Background: at each end of a servo motor's core, the end turns of the three phases form rings, one outside another. This part keeps the innermost ring apart from the middle one.

- Inner ring: outside radius 62.5 mm
- Middle ring: inside radius 63.05 mm
- Both rings run from 12 to 24 mm beyond the core's end face
- It is slipped in from the end after winding, before the rings are laced and dipped in varnish
- Voltage between phases: 400 V drive, 560 V bus
- Temperature: up to 140 °C
- No movement in service
- 800 a year

The gap between the rings is 0.55 mm. A strip 0.35 mm thick leaves 0.2 mm to slide it in, which the varnish then fills. I use class F laminate, a PET film with aramid paper on both faces. It stands 155 °C, and the paper soaks up varnish and bonds to the coils.

The strip is 11 mm wide, so it covers all but 0.5 mm at each edge of the 12 mm high rings and does not stand proud under the lacing. It is cut flat and rolled to an inside radius of 62.7 mm, against the middle ring. The circle stays open by 1°, about 1 mm, so the ends need no joint and cannot ride over each other in the narrow gap.

The model, in FreeCAD:

```python
"""Inner separator, round the core's axis Z. z = 0 is the strip's edge nearer the core, 12.5 mm beyond the core's end face."""

import FreeCAD as App
import Part
from FreeCAD import Vector

TIER_FIRST = 55
TIER_W = 7.5
SEPARATOR_T, SEPARATOR_W, SEPARATOR_GAP, TIER_GAP = 0.35, 11, 1, 0.55
TIER = {phase: TIER_FIRST + k * (TIER_W + TIER_GAP) for k, phase in enumerate("WVU")}
INNER_SEPARATOR_R = TIER["V"] - SEPARATOR_T


def separator(r):
    profile = Part.makePolygon([
        Vector(r, 0, 0),
        Vector(r, 0, SEPARATOR_W),
        Vector(r + SEPARATOR_T, 0, SEPARATOR_W),
        Vector(r + SEPARATOR_T, 0, 0),
        Vector(r, 0, 0),
    ])
    return Part.Face(profile).revolve(Vector(0, 0, 0), Vector(0, 0, 1), 360 - SEPARATOR_GAP)


def make_inner_separator():
    return separator(INNER_SEPARATOR_R)


result = make_inner_separator()
Part.show(result)
```
